This piece carries a slipping brake on a motor shaft. Heights are from the bearing plate's top, z away from the motor.

- Shaft: 28.96 across. Its key, 3 wide, spans z 0 to 10 and stands 1.2 proud of a 29 mm circle.
- The piece stands on the bearing's inner ring (bore 30) at z −2.7, through a 36 mm hole in the plate. Another hub holds it down at z 11.
- Stack, bores at least 35.3, outside 44: lining from z 2.0 to 2.8, brake star to 4.8, lining to 5.6, washer to 6.6, wave spring to 8.2. The star turns freely; the first lining is glued to your piece.
- The washer must turn with the shaft; its bore has two flats 32.8 apart.
- The spring presses with 340 N against a standard circlip for a 35 mm shaft, 1.5 thick.

Slip torque is up to 6.1 Nm. Make 6,000 a year.

Everything here is round except the two drives, so the hub is turned from C45 bar, then broached for the key and milled for the washer's flats. It is blackened against rust.

A 33.4 mm nose passes the plate's hole with 1.3 mm to spare and stands on the bearing ring. Above it a flange 44 mm across and 1.5 mm thick backs the first lining. The 35 mm barrel centres the stack.

The flats are 32.6 mm apart and start at z 4.8, above the star, so the star keeps a full round seat. The key carries 6.1 Nm / 14.5 mm = 420 N, about 50 MPa on its flank.

The circlip's groove is 33 mm across and 1.6 mm wide. Only 1.3 mm of steel remains beyond it, but 340 N shears that land at under 5 MPa. The thinnest place, about 0.6 mm, is between groove and keyway.

The part in FreeCAD (millimetres):

```python
"""Large brake hub."""

import math
import FreeCAD as App
import Part
from FreeCAD import Vector

LIP = 1.5
BEARING_W = 7
PRELOAD_H = 1.2
FACE_Z = 2
FACE_W = 4.5
LINING_T = 0.8
STAR_T = 2
WASHER_T = 1
WAVE_H = 1.6
STAR_Z = FACE_Z + LINING_T
WASHER_Z = STAR_Z + STAR_T + LINING_T
CLIP_Z = WASHER_Z + WASHER_T + WAVE_H
HUB_WALL = 3
HUB_TOP = 11
HUB_FLAT = 1.2


class Size:
    """Sizes of the whole joint module round the brake."""

    def __init__(self, rear, key, clip):
        self.rear = rear
        self.key = key
        self.clip = clip
        self.end_r = rear[0] / 2 - 0.5
        self.hub_r = self.end_r + HUB_WALL


LARGE = Size(rear=(30, 42, BEARING_W), key=(3, 1.8), clip=(1.5, 33, 3.9, 5.6))


def corners(profile):
    """The points (r, z) of a half section; a third number on a corner is its chamfer."""
    points = []
    for k, (r, z, *size) in enumerate(profile):
        for other in (profile[k - 1], profile[(k + 1) % len(profile)]) if size else ():
            step = size[0] / math.dist(other[:2], (r, z))
            points.append((r + (other[0] - r) * step, z + (other[1] - z) * step))
        if not size:
            points.append((r, z))
    return points


def turned(profile):
    points = [Vector(r, 0, z) for r, z in corners(profile)]
    face = Part.Face(Part.makePolygon(points + points[:1]))
    return face.revolve(Vector(0, 0, 0), Vector(0, 0, 1), 360)


def clip_groove(s):
    return CLIP_Z - 0.1, CLIP_Z + s.clip[0]


def brake_hub_profile(s):
    """z = 0 is the rear plate's top; the nose bears on the rear bearing's inner ring."""
    nose, flange, groove = s.rear[0] / 2 + 1.7, s.hub_r + FACE_W, s.clip[1] / 2
    foot, low, high = -LIP - PRELOAD_H, *clip_groove(s)
    return [(s.end_r, foot, 0.3), (nose, foot), (nose, 0.5), (flange, 0.5), (flange, FACE_Z), (s.hub_r, FACE_Z),
            (s.hub_r, low), (groove, low), (groove, high), (s.hub_r, high), (s.hub_r, HUB_TOP, 0.3), (s.end_r, HUB_TOP)]


def keyway_r(s):
    return s.end_r + s.key[0] - s.key[1] + 0.1


s = LARGE

hub = turned(brake_hub_profile(s))
hub = hub.cut(Part.makeBox(keyway_r(s), s.key[0], 3 * HUB_TOP, Vector(0, -s.key[0] / 2, -1.5 * HUB_TOP)))
for y in (s.hub_r, -s.hub_r):
    hub = hub.cut(Part.makeBox(2 * s.hub_r, 2 * HUB_FLAT, HUB_TOP, Vector(-s.hub_r, y - HUB_FLAT, STAR_Z + STAR_T)))

result = hub.removeSplitter()
Part.show(result)
```
